Design the right-hand support of a wrist therapy machine's hinge; 300 a year. From the hinge axis, the box's front face is 50 mm behind. It has M4 threads 14 mm above and below axis height and a 4 mm dowel between them, all 15 mm inboard of the bracket's outer face. A bush of 14 mm outside diameter sits on the axis and carries up to 200 N along the box. A 62 mm disc turns 1.2 mm outside the bracket. The opposite hinge locates the welded wrist assembly, whose width varies by 0.5 mm, so this side must adjust sideways while keeping its height. A padded hand plate swings up to vertical, its pad then 23 mm behind the axis from 29 mm above it upward, and must be stopped just beyond.

This side must follow the wrist's width but not its height. The bracket is 3 mm S235, laser cut and folded once, with a flange turned inward onto the box so that nothing stands in the disc's way.

The flange's screw and dowel holes are slots that allow 1.5 mm of slide either way. The dowel's slot is 4.2 mm high, so it fixes the height while the bracket moves sideways. The 14 mm bush seat is reamed after folding, in a jig that holds the flange.

The load acts 13.5 mm from the screw line. At 200 N that is 2.7 N m on the 34.6 mm of flange left between the slots, or about 52 MPa, well below the 235 MPa yield.

The side plate is 48 mm high and rounded about the axis, with two windows. A 4 mm wide tab rises to 33 mm above the axis. Its front edge is 23.5 mm behind the axis, so the pad meets it half a millimetre past vertical.

The part in build123d (millimetres):

```python
"""Right hinge bracket.

The origin is on the hinge axis, in the middle of the side plate's thickness, so the outer face is at y = -1.5.
+X points away from the box, +Y inboard and +Z up.
"""

from math import radians, sin, tan
from build123d import *

BOX_L = 230
BOX_W = 120
M4_CLEAR = 4.5
LEAD_IN = 0.3
BRACKET_T = 3
AXIS_X = 280
HINGE_H, HINGE_FLANGE, HINGE_BEND_R, HINGE_CORNER_R = 48, 23, 3, 3
HINGE_SCREW_Y, HINGE_SCREW_PITCH = 45, 28
DOWEL_D = 4
DOWEL_PLAY = 0.1
HINGE_FLOAT = 1.5  # the right bracket slides so far either way on its slots, to suit the welded wrist assembly
WINDOW_BACK, WINDOW_OUT, WINDOW_IN, WINDOW_BOSS = 37, 20, 5.5, 13
STOP_X, STOP_W, STOP_TOP = -25.5, 4, 33
BUSH_D = 14
SIDE = BOX_W / 2
REACH, HINGE_HOLE_Y = AXIS_X - BOX_L, SIDE - BRACKET_T / 2 - HINGE_SCREW_Y


def rounded(corners, close=False):
    """A line through corners (x, y, radius), each rounded by its own radius."""
    points = [Vector(c[0], c[1]) for c in corners]
    spans = []
    for n, (point, corner) in enumerate(zip(points, corners)):
        if len(corner) < 3:
            spans.append((point,))
            continue
        back, on = (points[n - 1] - point).normalized(), (points[(n + 1) % len(points)] - point).normalized()
        half = radians(back.get_angle(on)) / 2
        reach, bulge = corner[2] / tan(half), corner[2] / sin(half) - corner[2]
        spans.append((point + back * reach, point + (back + on).normalized() * bulge, point + on * reach))
    edges = []
    for n, span in enumerate(spans):
        if len(span) == 3:
            edges.append(Edge.make_three_point_arc(*span))
        if close or n + 1 < len(spans):
            edges.append(Edge.make_line(span[-1], spans[(n + 1) % len(spans)][0]))
    return edges


def strip(line, thickness, aside=0):
    """Section of a bent sheet or tape about its middle line."""
    flanks = []
    for way in (aside + thickness / 2, aside - thickness / 2):
        spots = [[e @ f + (e % f).rotate(Axis.Z, 90) * way for f in (0, 0.5, 1)] for e in line]
        flanks.append([Edge.make_line(p[0], p[2]) if e.geom_type == GeomType.LINE else Edge.make_three_point_arc(*p) for e, p in zip(line, spots)])
    left, right = flanks
    face = Face(Wire([*left, Edge.make_line(left[-1] @ 1, right[-1] @ 1), *right, Edge.make_line(right[0] @ 0, left[0] @ 0)]))
    return face if face.normal_at().Z > 0 else -face


def lead_in(part, diameter):
    """Both mouths of the holes of that size."""
    return part.edges().filter_by(GeomType.CIRCLE).filter_by(lambda e: abs(2 * e.radius - diameter) < 0.001)


def hinge_line(hand):
    x = BRACKET_T / 2 - REACH
    return rounded([(HINGE_H / 2, 0), (x, 0, HINGE_BEND_R + BRACKET_T / 2), (x, hand * (HINGE_FLANGE - BRACKET_T / 2))])


hand = 1
slide = HINGE_FLOAT

r, mid = (WINDOW_OUT - WINDOW_IN) / 2, (WINDOW_OUT + WINDOW_IN) / 2
with BuildSketch(mode=Mode.PRIVATE) as windows:
    with Locations(*[(-WINDOW_BACK + r, s * mid) for s in (-1, 1)]):
        Circle(r)
    with Locations(*[(-WINDOW_BACK + r, s * mid) for s in (-1, 1)]):
        Rectangle(WINDOW_BACK - r, 2 * r, align=(Align.MIN, Align.CENTER))
    Circle(WINDOW_OUT)
    Rectangle(2 * HINGE_H, 2 * WINDOW_IN, mode=Mode.SUBTRACT)
    Circle(WINDOW_BOSS, mode=Mode.SUBTRACT)
    fillet(windows.vertices().filter_by(lambda v: abs(abs(v.Y) - WINDOW_IN) < 0.01 and v.X > -WINDOW_OUT / 1.2), 2)
with BuildPart() as bracket:
    with BuildSketch(Plane.XY.offset(-HINGE_H / 2)):
        add(strip(hinge_line(hand), BRACKET_T))
    extrude(amount=HINGE_H + STOP_TOP)
    with BuildSketch(Plane.XZ):
        Circle(HINGE_H / 2)
        Rectangle(REACH, HINGE_H, align=(Align.MAX, Align.CENTER))
        with Locations((STOP_X, STOP_TOP)):
            RectangleRounded(STOP_W, STOP_TOP - WINDOW_OUT, 1.5, align=(Align.CENTER, Align.MAX))
        add(windows.sketch, mode=Mode.SUBTRACT)
        Circle(BUSH_D / 2, mode=Mode.SUBTRACT)
    extrude(amount=HINGE_FLANGE, both=True, mode=Mode.INTERSECT)
    chamfer(lead_in(bracket, BUSH_D), LEAD_IN)
    fillet(bracket.edges().filter_by(Axis.X).group_by(Axis.Y)[-1 if hand > 0 else 0], HINGE_CORNER_R)
    with BuildSketch(Plane.YZ.offset(-REACH)):
        for z, d in ((-HINGE_SCREW_PITCH / 2, M4_CLEAR), (0, DOWEL_D + DOWEL_PLAY), (HINGE_SCREW_PITCH / 2, M4_CLEAR)):
            with Locations((hand * HINGE_HOLE_Y, z)):
                if slide:
                    SlotCenterToCenter(2 * slide, d + DOWEL_PLAY)
                else:
                    Circle(d / 2)
    extrude(amount=BRACKET_T, mode=Mode.SUBTRACT)

result = bracket.part
```
